Requirements for the fixed pivot on each side of a robot's head. The head nods on its outside, and the arm's spindle turns inside it. Datum: the pivot axis and the outer face of the frame's leg, z outward.

- Frame leg: 5 mm sheet with a 43 mm hole, six M4 clearance holes and two 4 mm pin holes, all on a 52 mm circle. The pins are at 90° to the first screw.
- Head bearing 50 × 65 × 7, at z 57 to 64. On one side of the robot it is located; on the other it must float 1 mm each way. One piece serves both.
- Arm spindle of 30 mm on two bearings 30 × 42 × 7, at z 0 to 7 and 65 to 72. Their outer rings are pressed in.
- A gear with a 61 mm bore surrounds the shaft from z 47 to 57.
- Arm load: 25 N across the axis at z 595.
- A servo case stands 48 mm from the axis.
- 2,000 a year.

Alignment decides this part, not strength. The arm's pull loads the outer bearing with 25 × 591/65 = 227 N, which a 54 mm tube hardly notices. So it is 6061-T6, turned from tube.

Both bearing seats are 41.98 mm for a light press, with a 38 mm bore between them that leaves a shoulder for each ring. The spindle's two bearings stand 65 mm apart between centres, nearly the full 74 mm length.

Outside, a 62 mm flange takes six M4 threads and two reamed pin holes. The body then drops to 54 mm, 3.5 mm clear of the gear, and to 50 mm for the head bearing. That seat is 9 mm long between shoulder and circlip groove. That leaves a 7 mm bearing 1 mm each way to float, or room for two 1 mm shims, so one piece serves both sides. To float, the bearing must also slide. Its bore is 49.988 to 50.000 mm, so on a seat of 50.00 mm it would have no clearance and might be 0.012 mm tight. So the 50 mm diameter is turned to f6, 49.959 to 49.975 mm, from the shoulder to the outer end, which leaves 0.013 to 0.041 mm of clearance. The program draws the middle, 49.967 mm.

The groove lies over the outer seat and leaves 2.5 mm of wall, the thinnest place. Most of the bending is inboard of it.

CAD program (OpenSCAD, mm):

```openscad
// Pivot shaft.
// Dowelled to the frame's leg: the head turns on it and the arm's spindle in it.
// The right head bearing floats between shoulder and circlip; two shims locate the left one.

$fn = 180;
eps = 0.01;

PITCH = 0.7;  // M4
DRILL_POINT = 118;
LEAD_IN = 0.5;
PRESS_FIT = 0.02;
SLIDE_FIT = 0.033;  // off the size of the head bearing's seat: the middle of f6, 49.959 to 49.975
YOKE_X = 116;
SHOULDER_BEARING = [30, 42, 7];  // 6806
HEAD_BEARING = [50, 65, 7];  // 6810
PIVOT_END = 190;
PIVOT_PCD = 52;
HEAD_BEARING_X = 173;
CIRCLIP = [47, 57, 2];  // groove of DIN 471, 50 x 2
DOWEL = [4, 10];
HEAD_FLOAT = 1;

PIVOT_L = PIVOT_END - YOKE_X;
PIVOT_STEP = HEAD_BEARING_X - YOKE_X;
PIVOT_SEAT = SHOULDER_BEARING[1] - PRESS_FIT;
PIVOT_BORE = 38;
PIVOT_SPAN = PIVOT_L - 2 - 2 * SHOULDER_BEARING[2];
HEAD_SEAT = HEAD_BEARING[0] - SLIDE_FIT;
PIVOT_PROFILE = [
    [PIVOT_SEAT / 2, 0, LEAD_IN],
    [31, 0, LEAD_IN],
    [31, 20, LEAD_IN],
    [27, 20],
    [27, PIVOT_STEP - HEAD_FLOAT],
    [HEAD_SEAT / 2, PIVOT_STEP - HEAD_FLOAT],
    [HEAD_SEAT / 2, PIVOT_L, LEAD_IN],
    [PIVOT_SEAT / 2, PIVOT_L, LEAD_IN],
    [PIVOT_SEAT / 2, SHOULDER_BEARING[2] + PIVOT_SPAN],
    [PIVOT_BORE / 2, SHOULDER_BEARING[2] + PIVOT_SPAN],
    [PIVOT_BORE / 2, SHOULDER_BEARING[2]],
    [PIVOT_SEAT / 2, SHOULDER_BEARING[2]]
];
CIRCLIP_SEAT = HEAD_BEARING[2] + HEAD_FLOAT;

// The corners of a closed profile; a third number chamfers its corner.
function corners(profile) =
    let (n = len(profile))
    [for (i = [0 : n - 1])
        let (here = profile[i], at = [here[0], here[1]])
        each len(here) == 2 ? [here] :
            [for (step = [n - 1, 1])
                let (other = profile[(i + step) % n], way = [other[0], other[1]] - at)
                at + way / norm(way) * here[2]]];

// Places its children evenly on a pitch circle.
module circle_of(pcd, count, start = 0) {
    for (k = [0 : count - 1])
        rotate([0, 0, start + 360 * k / count])
            translate([pcd / 2, 0, 0])
                children();
}

// A blind tapped hole, going up from z = 0; it is drilled three pitches deeper.
module tap(d, depth) {
    core = (d - PITCH) / 2;
    floor_z = depth + 3 * PITCH;
    rotate_extrude()
        polygon([
            [0, -eps], [d / 2, -eps], [d / 2, depth], [core, depth],
            [core, floor_z], [0, floor_z + core / tan(DRILL_POINT / 2)]
        ]);
}

// A blind hole for a dowel, 1.5 deeper than the dowel goes.
module ream(d, depth) {
    floor_z = depth + 1.5;
    rotate_extrude()
        polygon([
            [0, -eps], [d / 2, -eps], [d / 2, floor_z],
            [0, floor_z + d / 2 / tan(DRILL_POINT / 2)]
        ]);
}

module circlip_groove() {
    translate([0, 0, PIVOT_STEP + CIRCLIP_SEAT])
        rotate_extrude()
            translate([CIRCLIP[0] / 2, 0])
                square([CIRCLIP[0] / 2, CIRCLIP[2] + 0.15]);
}

module pivot_shaft() {
    difference() {
        rotate_extrude()
            polygon(corners(PIVOT_PROFILE));
        circlip_groove();
        circle_of(PIVOT_PCD, 6)
            tap(4, 9);
        circle_of(PIVOT_PCD, 2, 90)
            ream(DOWEL[0] - PRESS_FIT, DOWEL[1] / 2);
    }
}

pivot_shaft();
```
